Four motor controllers sit in the closed belly of a quadcopter and give off 1.4 W each at full throttle, in air of 45 °C. This piece carries their heat to the bottom plate, a poor conductor 1.5 mm thick with moving air below. From the plate's centre, the controllers, 25 x 14 mm, are at X ±74, Y ±7.6, on soft insulating pads. The belly's walls leave 178.8 mm of length, and 46.4 mm of width at the waist, 42.5 mm at X ±85.5. Arm roots reach in to about 7.4 mm from the centreline near X ±48. The plate's windows, 17 x 30 mm at the centre and 18 x 9.6 mm at X ±28.5, must stay open, as must M3 holes on a 30.5 mm square and at X ±81.7, Y ±15.9 and X ±30, Y ±17. Less than 1 mm of height is free. The yearly number is 300.

Heat leaves through the plate below, so area counts for more than thickness. I take 0.5 mm 5052 aluminium, cut by laser and anodised black, and bond it flat to the plate.

One sheet serves all four controllers. It is about 178 x 45 mm, just clear of the walls, and narrows to 13 mm where it passes between the arm roots. Separate end pieces would avoid that neck but lose the area in the middle. About 5,400 mm² remain after the windows. At an assumed 40 W/m²K, 5.6 W raise the plate's underside by 5.6 / (0.0054 x 40) = 26 K on average, and the plate's own thickness adds some 5 K, so the sheet would average about 76 °C if full throttle went on without end; that is to be measured.

The three windows repeat the plate's own. The 3.2 mm holes let the board's screws through and leave a way for a key to the screws above. The four board screws also locate the sheet while its glue sets.

The part in build123d (millimetres):

```python
"""Heat spreader. Spreads the speed controllers' heat over the bottom plate, whose middle windows and holes it leaves open"""

from build123d import *

M3_FIT = 3.2
END_POST, MID_POST = (81.7, 15.9), (30, 17)
STACK = 30.5  # standard flight controller pattern
WINDOW_R = 1.5
LOWER_WINDOWS = [(0, 17, 30), (28.5, 18, 9.6), (47.2, 9.3, 16), (64.2, 15.5, 9.2)]  # x, length, width
SPREADER_QUARTER = [(89, 0, 10), (85.5, 21, 2), (63.5, 22.5, 1.5), (61, 13, 4), (52.5, 6.5, 4), (43, 6.5, 4), (37.5, 11.5, 4), (35.5, 22.5, 1.5)]  # between the belly's wall and the arms' roots
SPREADER_T = 0.5


def four(x, y):
    """A place and its mirror images."""
    return sorted({(sx * x, sy * y) for sx in (1, -1) for sy in (1, -1)}, reverse=True)


def both_sides(half):
    """Corners of an outline that is symmetric about X."""
    return half + [(x, -y, r) for x, y, r in reversed(half) if y]


def both_ends(quarter):
    """Corners of an outline that is symmetric about X and Y."""
    return both_sides(quarter + [(-x, y, r) for x, y, r in reversed(quarter) if x])


def outline(corners):
    """A polygon with a radius at each corner."""
    with BuildSketch() as sketch:
        Polygon(*[c[:2] for c in corners], align=None)
        for x, y, r in corners:
            if r:
                fillet(sketch.vertices().sort_by_distance((x, y, 0))[0], r)
    return sketch.sketch


POSTS = four(*END_POST) + four(*MID_POST)
STACK_HOLES = four(STACK / 2, STACK / 2)

with BuildPart() as spreader:
    extrude(outline(both_ends(SPREADER_QUARTER)), SPREADER_T, dir=(0, 0, 1))
    with BuildSketch():
        for x, length, width in LOWER_WINDOWS[:2]:
            with Locations(*four(x, 0)):
                RectangleRounded(length, width, WINDOW_R)
        with Locations(*POSTS, *STACK_HOLES):
            Circle(M3_FIT / 2)
    extrude(amount=SPREADER_T, dir=(0, 0, 1), mode=Mode.SUBTRACT)

result = spreader.part
```
